- Job: the top platform of a small wheeled robot, carrying its controller, battery and a turning sensor head.
- Datum: middle of the underside, nose toward -y, mm.
- It rests on M3 pillars at (±51, ±92) and (±55, 0).
- A servo hangs below with its tabs against the underside. Its case, 12.2 × 22.6 and centred at (0, -90.6), rises 3.2 above the tabs, and its shaft tower comes up through the deck; M2 screws at (0, -104.6) and (0, -76.6).
- Controller on M3 pillars at (31.0, 10.5), (-21.0, 5.4), (-21.0, -22.6) and (31.0, -37.8).
- Battery box on M3 screws at (±24, 73).
- Sixteen 1.3 mm wires come up near (0, -55), fed through with plugs up to 17.3 × 5.5.
- Tyres rise past the deck at y = -47 and 39, with inner faces at x = ±52.5.
- Load: 0.2 kg of modules, tripled for bumps. Indoors. 5,000 a year.

Bending is no trouble: 6 N in the middle of a 92 mm span gives 138 N mm, or about 0.6 MPa in a sheet 94 mm wide and 4 mm thick. What needs care is the servo. Its screws are so close to its case that only 1.35 mm of sheet is left between the window and each M2 hole. The full 4 mm of depth helps that thin web, and the screws there must be tightened gently.

The part is laser-cut acrylic, flat, with no tool to pay for. The window is 12.8 × 23 mm, which leaves the case 0.3 mm at each side and 0.2 mm at each end, with R1 corners.

All the wires share one slot, 32 × 16 mm with round ends, so that the widest plug goes through lengthwise with room for wires already in place. It leaves 31 mm of deck on either side.

The waist is 94 mm, 5.5 mm clear of each tyre. The ends widen to about 123 mm and lugs reach out at the middle, to cover the pillars.

The part in build123d (millimetres):

```python
"""Upper deck."""

from build123d import *

DECK_T, DECK_LENGTH, WAIST, NOSE_R, WING_Y, DECK_CORNER, LUG_SPAN, LUG_W = 4, 230, 94, 90, 87, 2.5, 136, 11
CORNER_X, CORNER_Y, LUG_X = 51, 92, 55
PILLARS = [(side * x, y) for side in (1, -1) for x, y in ((CORNER_X, -CORNER_Y), (LUG_X, 0), (CORNER_X, CORNER_Y))]
M3_CLEAR = 3.3
M2_CLEAR = 2.3
CABLE_SLOT, CABLE_SLOT_Y = (32, 16), -55
PAN_Y = -96
SERVO_W = 12.2
SERVO_L = 22.6
SERVO_MID = 5.4
SERVO_HOLES = 28
SERVO_SCREWS = [(0, PAN_Y + SERVO_MID + s * SERVO_HOLES / 2) for s in (-1, 1)]
SERVO_WINDOW = (SERVO_W + 0.6, SERVO_L + 0.4)
UNO_X = 45
UNO_Y = 13
UNO_HOLES = [(13.97, 2.54), (66.04, 7.62), (66.04, 35.56),
             (13.97, 50.8)]  # 15.24 on the UNO, where an M3 head meets the header
BOX_Y = 73
BOX_SCREW_X = 24
CUT = Mode.SUBTRACT


def deck_outline():
    with BuildSketch() as sketch:
        with Locations((0, NOSE_R - DECK_LENGTH / 2)):
            Circle(NOSE_R)
        split(bisect_by=Plane.XZ.offset(WING_Y))
        mirror(about=Plane.XZ)
        Rectangle(WAIST, 2 * WING_Y)
        SlotOverall(LUG_SPAN, LUG_W)
        fillet([v for v in sketch.vertices() if abs(abs(v.Y) - WING_Y) < 0.01 or abs(abs(v.X) - WAIST / 2) < 0.01], DECK_CORNER)
        with Locations(*PILLARS):
            Circle(M3_CLEAR / 2, mode=CUT)
    return sketch.sketch


UNO_PILLARS = [(UNO_X - x, UNO_Y - y) for x, y in UNO_HOLES]
BOX_SCREWS = [(s * BOX_SCREW_X, BOX_Y) for s in (1, -1)]

with BuildPart() as deck:
    extrude(deck_outline(), DECK_T)
    with BuildSketch():
        with Locations((0, PAN_Y + SERVO_MID)):
            RectangleRounded(*SERVO_WINDOW, 1)
        with Locations((0, CABLE_SLOT_Y)):
            SlotOverall(*CABLE_SLOT)
    extrude(amount=DECK_T, mode=CUT)
    with Locations(*UNO_PILLARS, *BOX_SCREWS):
        Hole(M3_CLEAR / 2)
    with Locations(*SERVO_SCREWS):
        Hole(M2_CLEAR / 2)

result = deck.part
```
